- The front half of the lid over a delivery robot's electronics; 800 a year. It must come off forward while the two posts stay in place.
- Datum: the floor below the drive axle's middle.
- Deck: top face 182 high, with M4 threads 132 either side, 86 and 160 ahead.
- Skirt below: its top edge is 133 high and 443 wide, with rounded corners.
- Posts: 24 x 80, inner faces 187 either side, leaning back 9 degrees. At 235 high their middle is 19 ahead. Each is wrapped in 2 mm foam.
- The rear half meets it at the posts' middle and reaches under it with a foam-covered lap.
- Depth camera: looks forward and 35 degrees up. Its sealed front glass, 90 x 25, has its middle 204.4 ahead and 214.5 high; 2 mm foam between glass and lid closes the window. Two 12 mm lenses, 48 apart.
- Lidar: free view between 144 and 156 high, from 115 ahead onward.
- Spilt drinks land on top.

The lid has a sloping camera face, deep screw wells and a visible surface all round, so I mould it in ABS with a 3 mm wall. The sides lean in 8 mm over their 101 mm of height, which lets it leave the mould easily. Only the camera's window faces forward and needs a slide.

The rear edge runs through the middle of the posts. Each post therefore sits in a notch that is open to the back, and the cover slides off forward. The notch leaves 1.4 mm for the 2 mm foam, which is squeezed tight against spills.

Four wells reach down to the deck and end in 2.5 mm floors under the M4 heads, so the screws pull on the deck and not on the roof. The wells are open on top, though, and drink that collects in them would seep past bare heads to the deck. Each head therefore sits on a bonded M4 sealing washer, 1 mm thick and at most 9 mm across for the 10 mm well; an M4 x 8 screw then keeps 4.5 mm for the deck's 4 mm of thread. Ahead of 110 mm the lower edge rises to 157 mm, above the lidar's view; behind that it runs down to the skirt. The camera looks out of a recess tilted with it, through a window 76 wide for lenses that span 60.

The part in FreeCAD (millimetres):

```python
"""Front cover."""

import math
import FreeCAD as App
import Part
from FreeCAD import Vector

BASE_W, BASE_D, BOW_R, CORNER_R = 454, 476, 800, 100
SHELL = 3
WELL_FLOOR = 2.5
SEAM_Z = 133
BASE_TOP = 235
COVER_ROWS, COVER_SETBACK = ((SEAM_Z + 1, 4), (BASE_TOP, 12)), 5
SLOT_Y = -110
SLOT_TOP = 157
SPLIT_Y, SEAM = -19, 0.4  # the front and rear covers meet at the posts' middle, with this gap
SEAL_GAP = 1.4
EYE_Y = -208
EYE_Z = 217
EYE_TILT = 35
EYE_W = 76
EYE_H = 20
EYE_RECESS_W = 112
LEAN, POST_ZERO = 9, 355
POST_X = 187
POST_W = 24
POST_D = 80
MID_SHEET = 4
DECK_Z = 178
DECK_TOP = DECK_Z + MID_SHEET
COVER_SCREW_X = 132
FRONT_SCREW_Y = (-160, -86)
CLEAR = {3: 3.4, 4: 4.5, 5: 5.5, 6: 6.6, 8: 9}
SIDES = (1, -1)
EYE = App.Placement(Vector(0, EYE_Y, EYE_Z), App.Rotation(Vector(1, 0, 0), 90 - EYE_TILT))


def post_y(z):
    """Where the middle of a post lies at a height."""
    return (z - POST_ZERO) * math.tan(math.radians(LEAN))


def inset_at(rows, z):
    """Inset of a drafted wall at a height."""
    (z0, a), (z1, b) = rows[:2]
    return a + (b - a) * (z - z0) / (z1 - z0)


def arc(x, y, z, r, start, end):
    """A level arc about a centre, between two angles in radians."""
    points = [Vector(x + r * math.cos(a), y + r * math.sin(a), z) for a in (start, (start + end) / 2, end)]
    return Part.Arc(*points).toShape()


def plan(z, inset, setback=0):
    """The base's outline at a height; the front may be set back."""
    x, r, bow = BASE_W / 2 - CORNER_R, CORNER_R - inset, BOW_R - inset
    turn = math.asin(x / (BOW_R - CORNER_R))
    drop = (BOW_R - CORNER_R) * math.cos(turn)
    rear = BASE_D / 2 - BOW_R + drop
    edges = []
    for i, y, other, start in ((1, rear, rear - setback, 0), (-1, rear - setback, rear, math.pi)):
        a, b = start + math.pi / 2 - turn, start + math.pi / 2 + turn
        edges += [
            Part.makeLine(Vector(i * (x + r), -i * other, z), Vector(i * (x + r), i * y, z)),
            arc(i * x, i * y, z, r, start, a),
            arc(0, i * (y - drop), z, bow, a, b),
            arc(-i * x, i * y, z, r, b, start + math.pi),
        ]
    return Part.Wire(edges)


def tier(rows, inset=0, setback=0):
    """The base's outline lofted through rows of height and inset."""
    return Part.makeLoft([plan(z, i + inset, setback) for z, i in rows], True, True)


def block(x, y, z):
    """A box between pairs of coordinates."""
    return Part.makeBox(abs(x[1] - x[0]), abs(y[1] - y[0]), abs(z[1] - z[0]), Vector(min(x), min(y), min(z)))


def cone(at, d, height, draft=1.0):
    """A boss or well that rises from a point and widens by its draft."""
    return Part.makeCone(d / 2, d / 2 + height * math.tan(math.radians(draft)), height, Vector(*at))


def rounded(w, h, r, z=0):
    """A rectangle with round corners, centred on the z axis."""
    u, v = w / 2 - r, h / 2 - r
    quarter = math.pi / 2
    arcs = [arc(x, y, z, r, k * quarter, (k + 1) * quarter) for k, (x, y) in enumerate(((u, v), (-u, v), (-u, -v), (u, -v)))]
    edges = []
    for a, b in zip(arcs, arcs[1:] + arcs[:1]):
        edges += [a, Part.makeLine(a.Vertexes[-1].Point, b.Vertexes[0].Point)]
    return Part.Wire(edges)


def flared(placement, w, h, r, length, draft):
    """A rounded rectangle that widens by its draft along the placement's z axis."""
    grow = length * math.tan(math.radians(draft))
    body = Part.makeLoft([rounded(w, h, r), rounded(w + 2 * grow, h + 2 * grow, r + grow, length)], True, True)
    return body.transformed(placement.toMatrix())


def across(points):
    """An outline of y and z, extruded across the whole width."""
    corners = [Vector(-BASE_W, y, z) for y, z in points]
    return Part.Face(Part.makePolygon(corners + corners[:1])).extrude(Vector(2 * BASE_W, 0, 0))


def cover_body(wall=0):
    """Both covers as one body, with the scoop for the depth camera."""
    low, top = SEAM_Z + 1 - 10 * bool(wall), BASE_TOP - wall
    body = tier([(z, inset_at(COVER_ROWS, z)) for z in (low, top)], wall, setback=COVER_SETBACK)
    body = body.makeFillet(4 - wall / 2, [e for e in body.Edges if e.CenterOfMass.z > top - 0.01])
    scoop = EYE * App.Placement(Vector(0, 20, -wall), App.Rotation())
    return body.cut(flared(scoop, EYE_RECESS_W + 2 * wall, 100, 4, 40, 20))


def cover_wells(ys, wall):
    # Screw wells from the roof down to the deck; a bonded washer under each head keeps spilt drink in the well
    return [cone((i * COVER_SCREW_X, y, DECK_TOP + wall), 15 - 2 * wall, 60) for i in SIDES for y in ys]


NOTCH_Y = [post_y(BASE_TOP - SHELL / 2) + j * (POST_D / 2 / math.cos(math.radians(LEAN)) + SEAL_GAP) for j in (-1, 1)]


def beyond_seam():
    """All that lies behind the front cover's slightly drafted seam."""
    low, high = SEAM_Z - 50, BASE_TOP + 50
    seam = [(SPLIT_Y - SEAM / 2 + 0.01 * (z - BASE_TOP), z) for z in (low, high)]
    return across(seam + [(BASE_D, high), (BASE_D, low)])


def cover(ys):
    """The front half of the covers, with its screw wells and the notches for the posts."""
    half = cover_body()
    half = half.cut(cover_body(SHELL).cut(cover_wells(ys, 0)))
    half = half.cut(cover_wells(ys, WELL_FLOOR))
    half = half.cut(beyond_seam())
    half = half.cut([block((i * (POST_X - SEAL_GAP), i * (POST_X + POST_W + SEAL_GAP)), NOTCH_Y, (BASE_TOP - 7, BASE_TOP + 1)) for i in SIDES])
    return half.cut([Part.makeCylinder(CLEAR[4] / 2, 8, Vector(i * COVER_SCREW_X, y, DECK_TOP - 4)) for i in SIDES for y in ys])


def lidar_slot():
    slot = across(((SLOT_Y + 1, SEAM_Z - 5), (SLOT_Y, SLOT_TOP), (-BASE_D, SLOT_TOP), (-BASE_D, SEAM_Z - 5)))
    corner = [e for e in slot.Edges if e.CenterOfMass.distanceToPoint(Vector(0, SLOT_Y, SLOT_TOP)) < 0.01]
    return slot.makeFillet(7, corner)


front = cover(FRONT_SCREW_Y)
front = front.cut(lidar_slot())
height = EYE_H * math.cos(math.radians(EYE_TILT))
window = App.Placement(Vector(0, EYE_Y + 14, EYE_Z - 0.8), App.Rotation(Vector(1, 0, 0), 90))
front = front.cut(flared(window, EYE_W, height, height / 2 - 0.5, 24, 1))

result = front
Part.show(result)
```
